- Holds an inductive sensor that sees a cam on a shear's eccentric shaft and stops the blade beam at the top.
- Measure from the shaft's axis, and from the inner face of the frame's 10 mm steel side wall, which stands square to the shaft.
- Sensor: M18 x 1, 75 mm long, 70 g, pointing at the shaft. Its axis lies 44.5 mm from the wall and its tip 156.5 mm from the shaft's axis. The cam's lobe passes at 155 mm. Two nuts, 24 mm across flats and 4 mm thick, come with it.
- Between sensor and wall, 6 to 26 mm from the wall, the connecting rod's big end sweeps out to 201 mm from the shaft's axis on this side.
- A cover stands 72 mm from the wall.
- A second sensor sits 25 degrees further round, on a bracket of its own.
- Vibration, grease and dust.
- Two per machine, 120 a year.

The bracket has to cross the connecting rod's path to reach the wall. I therefore set it 211 mm from the shaft's axis, 10 mm outside the big end's sweep. The sensor is long enough to be gripped there and still reach the cam.

A flat piece of 4 mm S235, 64.5 x 40 mm, is enough. It is laser cut and its end is welded to the wall. The sensor weighs 0.7 N, so strength does not set the thickness.

The hole is 18.5 mm and plain. The thread slides through it, and the two nuts clamp the plate and set the 1.5 mm gap to the cam. A tapped hole would need the whole sensor to be turned.

The nuts measure 27.7 mm over their corners, so the 40 mm width carries them with 6 mm to spare on each side. The plate ends 20 mm beyond the sensor's axis, 7.5 mm short of the cover.

The part in build123d (millimetres):

```python
"""Sensor bracket.

The origin is on the sensor's axis, in the plate's face toward the shaft, 211 from the shaft's axis and 44.5 from the wall.
x points to the wall, z to the shaft. INNER, HUB_X and SENSOR_X are measured along the shaft from the machine's middle.
"""

from build123d import *

Z = Vector(0, 0, 1)
ORIGIN = Vector(0, 0, 0)
CUT = Mode.SUBTRACT
INNER = 1050
FRAME_W = 80
WALL = 10
POCKET = FRAME_W - WALL
HUB_X = INNER + 1
HUB_L = 27
CAM_T = 5
SENSOR_D = 18
SENSOR_X = HUB_X + HUB_L - CAM_T / 2
SENSOR_BRACKET_T = 4


def block(x, y, z, mode=Mode.ADD):
    """A box between two values on each axis."""
    with Locations((min(x), min(y), min(z))):
        Box(abs(x[1] - x[0]), abs(y[1] - y[0]), abs(z[1] - z[0]), align=Align.MIN, mode=mode)


def about(size, middle=0):
    return middle - size / 2, middle + size / 2


def facing(point, way, x_dir=None):
    """A place whose z points along way."""
    return Plane(point, x_dir=x_dir, z_dir=way).location


def rounds(points, way, d, length, mode=Mode.ADD):
    """Cylinders that start at the points and run along way."""
    with Locations(*[facing(point, way) for point in points]):
        Cylinder(d / 2, length, align=(Align.CENTER, Align.CENTER, Align.MIN), mode=mode)


def drill(points, way, d, depth):
    rounds(points, way, d, depth, CUT)


with BuildPart() as bracket:
    block((-20, INNER + POCKET - SENSOR_X), about(40), (-SENSOR_BRACKET_T, 0))
    drill([ORIGIN], -Z, SENSOR_D + 0.5, SENSOR_BRACKET_T)  # sensor M18

result = bracket.part
```
